Under a drone, this part carries a 1.4 kg camera, up to 140 mm wide and 120 mm tall, which hangs from a 3/8 inch screw and must clear the ground and be shifted fore and aft for balance. It is fixed under two square 18 mm uprights; from the ground and the aircraft's centreline, their ends are 23.5 mm up and centred 128 mm to each side, each with two M3 threads 4.2 mm inward and outward of its centre. Full thrust doubles the camera's weight, a hard landing briefly makes it 160 N, and 100 cradles are made a year.

The supports are near the ground and the camera needs height, so the sheet rises between them as a table: feet under the uprights, two cheeks and a shelf. The shelf's underside is 138.5 mm up and the cheeks are 159 mm apart inside, about 19 mm more than the camera each way. A 50 x 10 mm slot takes the screw and gives the fore-and-aft shift.

Laser-cut and bent 5052, 2.5 mm thick, needs no tooling and bends without cracking at a radius equal to its thickness. One cheek runs further forward than the other.

The feet and the shelf set the thickness. The feet are 30 mm wide, less a 3.4 mm hole, with the load 43 mm inside the inner screw. At full thrust each sees 14 N x 43 / 27.7 = 22 MPa. A hard landing gives 80 N x 43 / 27.7 = 124 MPa, below the yield of some 190. The shelf is no stronger: its slot leaves 50 mm of width, and 80 N x 81 / 52 = 125 MPa.

A 1.5 mm sheet would be some 120 g lighter, but a hard landing would put about 340 MPa on feet and shelf alike: it would miss by a factor of 1.8, and they would bend for good. The 2.5 mm sheet, with bends of 2.5 mm radius, has 1.5 in hand. A hard landing must still be tested.

CAD program (CadQuery, mm):

```python
"""Payload cradle."""

import cadquery as cq

M3_CLEAR = 3.4
YOKE_HALF = 137
UPRIGHT = 18
UPRIGHT_END = 23.5
UPRIGHT_Y = YOKE_HALF - UPRIGHT / 2
END_SCREWS = (-4.2, 4.2)
CRADLE_T, CRADLE_HALF, SHELF_Z, CRADLE_REAR, SHELF_FRONT, LIP_HALF, CRADLE_CORNER = 2.5, 82, 141, 34, -66, 15, 4  # the sheet is so thick for a hard landing's sake
CHEEK_FRONT, CHEEK_RAKE = {-1: -143, 1: -28}, 9
SHELF_HOLES, SHELF_HOLE_D = [(x, y) for x in (-54, 22) for y in (-68, 68)], 6
CAMERA_SLOT, CAMERA_X = (50, 10), -16  # for a 3/8 inch camera screw

CHEEK_LOW, CHEEK_HIGH = UPRIGHT_END + CRADLE_T + 2, SHELF_Z - 2 * CRADLE_T - 2


def cheek_outline(side):
    """x and height of a cheek, between its two bends."""
    front, bend = CHEEK_FRONT[side], max(CHEEK_FRONT[side], SHELF_FRONT)
    nose = [(bend, CHEEK_HIGH), (front - CHEEK_RAKE, CHEEK_HIGH)] if front < bend else []
    lip = [(-LIP_HALF, CHEEK_LOW), (-LIP_HALF, CHEEK_LOW - 2), (LIP_HALF, CHEEK_LOW - 2), (LIP_HALF, CHEEK_LOW)]
    return [(bend, CHEEK_HIGH + 2), *nose, (front, CHEEK_LOW), *lip, (CRADLE_REAR, CHEEK_LOW), (CRADLE_REAR, CHEEK_HIGH + 2)]


def is_cheek_corner(edge):
    """The free corners of a cheek: those of its nose and those beside its lip."""
    c = edge.Center()
    return c.x < SHELF_FRONT - 1 or (c.z < CHEEK_LOW + 1 and abs(c.x) > LIP_HALF + 1)


t, half = CRADLE_T, CRADLE_HALF

# shelf
cradle = (
    cq.Workplane("XY", origin=(SHELF_FRONT, 0, SHELF_Z - t))
    .box(CRADLE_REAR - SHELF_FRONT, 2 * (half - 2 * t - 2), t, centered=(False, True, False))
    .edges("|Z and <X and >Y")
    .fillet(CRADLE_CORNER)
)

for s in (1, -1):
    front = max(CHEEK_FRONT[s], SHELF_FRONT)
    # bend from the shelf down into the cheek
    upper = (
        cq.Workplane("YZ", origin=(front, 0, 0))
        .moveTo(s * (half - 10), SHELF_Z)
        .lineTo(s * (half - 2 * t), SHELF_Z)
        .tangentArcPoint((s * half, SHELF_Z - 2 * t), relative=False)
        .lineTo(s * half, SHELF_Z - 10)
        .lineTo(s * (half - t), SHELF_Z - 10)
        .lineTo(s * (half - t), SHELF_Z - 2 * t)
        .tangentArcPoint((s * (half - 2 * t), SHELF_Z - t), relative=False)
        .lineTo(s * (half - 10), SHELF_Z - t)
        .close()
        .extrude(CRADLE_REAR - front)
    )
    # bend from the cheek out into the lip under the upright
    lower = (
        cq.Workplane("YZ")
        .moveTo(s * half, UPRIGHT_END + 10)
        .lineTo(s * half, UPRIGHT_END + t)
        .tangentArcPoint((s * (half + t), UPRIGHT_END), relative=False)
        .lineTo(s * YOKE_HALF, UPRIGHT_END)
        .lineTo(s * YOKE_HALF, UPRIGHT_END - t)
        .lineTo(s * (half + t), UPRIGHT_END - t)
        .tangentArcPoint((s * (half - t), UPRIGHT_END + t), relative=False)
        .lineTo(s * (half - t), UPRIGHT_END + 10)
        .close()
        .extrude(LIP_HALF, both=True)
    )
    cheek = (
        cq.Workplane("XZ", origin=(0, s * (half - t / 2), 0))
        .polyline(cheek_outline(s))
        .close()
        .extrude(t / 2, both=True)
        .edges("|Y")
        .filter(is_cheek_corner)
        .fillet(CRADLE_CORNER)
    )
    cradle = cradle.union(upper).union(lower).union(cheek)

cradle = cradle.edges("|Z and (>Y or <Y)").fillet(CRADLE_CORNER)

shelf_top = cq.Workplane("XY", origin=(0, 0, SHELF_Z))
lip_top = cq.Workplane("XY", origin=(0, 0, UPRIGHT_END))
result = (
    cradle
    .copyWorkplane(shelf_top)
    .pushPoints(SHELF_HOLES)
    .hole(SHELF_HOLE_D, t)
    .copyWorkplane(lip_top)
    .pushPoints([(0, s * UPRIGHT_Y + y) for s in (1, -1) for y in END_SCREWS])
    .hole(M3_CLEAR, t)
    .copyWorkplane(shelf_top)
    .center(CAMERA_X, 0)
    .slot2D(*CAMERA_SLOT)
    .cutBlind(-t)
)
```
